On each forearm of the exoskeleton, two struts brace the load-carrying prongs against the forearm's rails. There are two arms, so we need 40 a year, all alike.

A strut is held by one M6 bolt at each end, 137 mm apart. At the upper bolt its back lies flat on the rail's side; at the lower one it rests on a spacer, 10 mm across and 15 mm long, that stands on the prongs' tie. The 50 N payload loads it very little. The outer strut has a second job, which governs: it lands on the elbow's stop and so keeps the arm from bending backward. The stop is the edge of a 6 mm plate. It meets the strut's side 12.5 mm from the line of the bolts, between 26 and 52 mm from the upper bolt, and reaches 5 mm out from the plane of the back. With the arm blocked it pushes with 1.2 kN, square to the strut and parallel to its back. The suit is used indoors, and its wearer's hand is close by.

The stop needs a flat side to land on, 12.5 mm from the bolt line. A channel 25 mm wide offers one on each side: its flange. The bend's outer radius takes the first 4 mm of its 15 mm height, so the stop plate, which reaches 5 mm out, bears on a flat 1 mm wide. Over 26 mm of length that is 1,200 N / 26 mm² = 46 N/mm², which the steel bears easily.

Between its bolts the strut is a short beam. With the push 39 mm from the upper bolt, the moment is 1,200 N × 39 × 98 / 137 mm = 33 N m. Across its width the channel has a section modulus of about 700 mm³ in 2 mm sheet, so this bending gives some 48 N/mm².

The push also twists the strut, for it acts 4.5 mm outside the back, and the channel's shear centre lies 4.5 mm behind it: 1,200 N × 9 mm = 10.8 N m. If the two flanges alone take this, 23 mm apart, each is bent in its own plane by 470 N. The moment is 470 N × 39 × 98 / 137 mm = 13.1 N m, on a modulus of 2 × 15² / 6 = 75 mm³, which gives some 175 N/mm². By this cautious sum the stress along the strut is some 223 N/mm², still below the 355 N/mm² at which S355 yields.

The stress across the sheet sets its thickness. The stop pushes on the flange 3.5 mm from the middle of the web's thickness, and so bends the corner between them by 1,200 N × 3.5 mm = 4.2 N m. Over the stop's 26 mm the sheet has a modulus of 26 × 2² / 6 = 17.3 mm³, which gives 242 N/mm². In 1.5 mm sheet, like the forearm's other channels, the push would act 3.25 mm from the middle of the web: 3.9 N m on 9.75 mm³ gives 400 N/mm², and the stop could dent the flange. So the strut is made of 2 mm sheet, with an inner bend radius of 2 mm. This adds 0.5 mm to the lower bolt's grip, which is now 18.5 mm. With a lock nut 7 mm high an M6 × 25 is too short, so the designer of the forearm's assembly is asked for an M6 × 30 there.

It is laser-cut and bent, 162 mm long, with 12.5 mm from the middle of each 6.6 mm hole to the end. Two slots and two round holes lie between. The section is symmetrical, so one piece serves as inner or outer strut on both arms.

Left square, the flanges' four free corners would be sharp, and the wearer's hand is close by. They are rounded to a radius of 3 mm in the flat pattern, and all cut edges are broken.

CAD program (FreeCAD, mm):

```python
"""Forearm strut. It runs along y from its upper end, 12.5 mm before the upper bolt; its back lies on z = 0 and its flanges point to +z."""

import FreeCAD as App
import Part
from FreeCAD import Vector

WEB, FLANGE = 25, 15  # mounting channel: web, flange
PERF_PITCH, PERF_HOLE, PERF_SLOT = 25, 10, (15, 7)
THICK = 4  # plate between the elbow's hinges and the rails
CLEAR = {4: 4.5, 5: 5.5, 6: 6.6, 8: 9, 10: 11, 12: 13}
HINGE_T = 3
PRONG_CROSS, PRONG_ANGLE = -349, 26  # leaves a throat of 105 mm for the forearm
STRUT_Z = 250
STRUT_ROOT = -42
STRUT_GAUGE = 2  # in 1.5 mm sheet the elbow's stop could dent the flange
FLANGE_CORNER = 3  # the wearer's hand is close by; all cut edges are broken too


def trough(width, height, length, z, radius):
    """Block along y from height z, its two lower long edges rounded."""
    block = Part.makeBox(width, length, height, Vector(-width / 2, 0, z))
    lower = [e for e in block.Edges
             if abs(e.CenterOfMass.z - z) < 1e-4 and abs(e.CenterOfMass.y - length / 2) < 1e-4
             and e.BoundBox.YLength > length / 2]
    return block.makeFillet(radius, lower)


def channel(length, size):
    """Channel along y, its web on z = 0 and its flanges up."""
    web, height, t = size
    outer = trough(web, height, length, 0, 2 * t)
    return outer.cut(trough(web - 2 * t, height - t, length, t, t))


def slot_cutter(y, t):
    overall, width = PERF_SLOT
    r = width / 2
    low, high = y - (overall - width) / 2, y + (overall - width) / 2
    a, b = Vector(r, low, 0), Vector(r, high, 0)
    c, d = Vector(-r, high, 0), Vector(-r, low, 0)
    outline = Part.Wire([
        Part.LineSegment(a, b).toShape(),
        Part.Arc(b, Vector(0, high + r, 0), c).toShape(),
        Part.LineSegment(c, d).toShape(),
        Part.Arc(d, Vector(0, low - r, 0), a).toShape(),
    ])
    return Part.Face(outline).extrude(Vector(0, 0, t))


def perforate(shape, length, bolts, t):
    """Round holes and slots in turn along y, left out beside bolts."""
    count = int(length // PERF_PITCH)
    places = [(k % 2, length / 2 + (k - (count - 1) / 2) * PERF_PITCH) for k in range(count)]
    places = [(slot, y) for slot, y in places if all(abs(b - y) > 17 for b in bolts)]
    for slot, y in places:
        if slot:
            shape = shape.cut(slot_cutter(y, t))
        else:
            shape = shape.cut(Part.makeCylinder(PERF_HOLE / 2, t, Vector(0, y, 0)))
    return shape


RAIL_FRONT = HINGE_T / 2 + THICK
RAIL_Y = RAIL_FRONT + WEB / 2
PRONGS = App.Placement(Vector(0, RAIL_Y, PRONG_CROSS), App.Rotation(Vector(1, 0, 0), -PRONG_ANGLE))
STRUT = PRONGS.multVec(Vector(0, 0, STRUT_Z)) - Vector(0, RAIL_Y, STRUT_ROOT)
length = STRUT.Length + WEB
holes = [(WEB / 2, CLEAR[6]), (WEB / 2 + STRUT.Length, CLEAR[6])]
size = (WEB, FLANGE, STRUT_GAUGE)

piece = channel(length, size)
piece = perforate(piece, length, [y for y, _ in holes], STRUT_GAUGE)
for y, d in holes:
    piece = piece.cut(Part.makeCylinder(d / 2, 10, Vector(0, y, -5)))

# the flanges' four free corners
corners = [e for e in piece.Edges
           if abs(e.CenterOfMass.z - FLANGE) < 1e-4 and abs(e.Length - STRUT_GAUGE) < 1e-4]
result = piece.makeFillet(FLANGE_CORNER, corners)
Part.show(result)
```
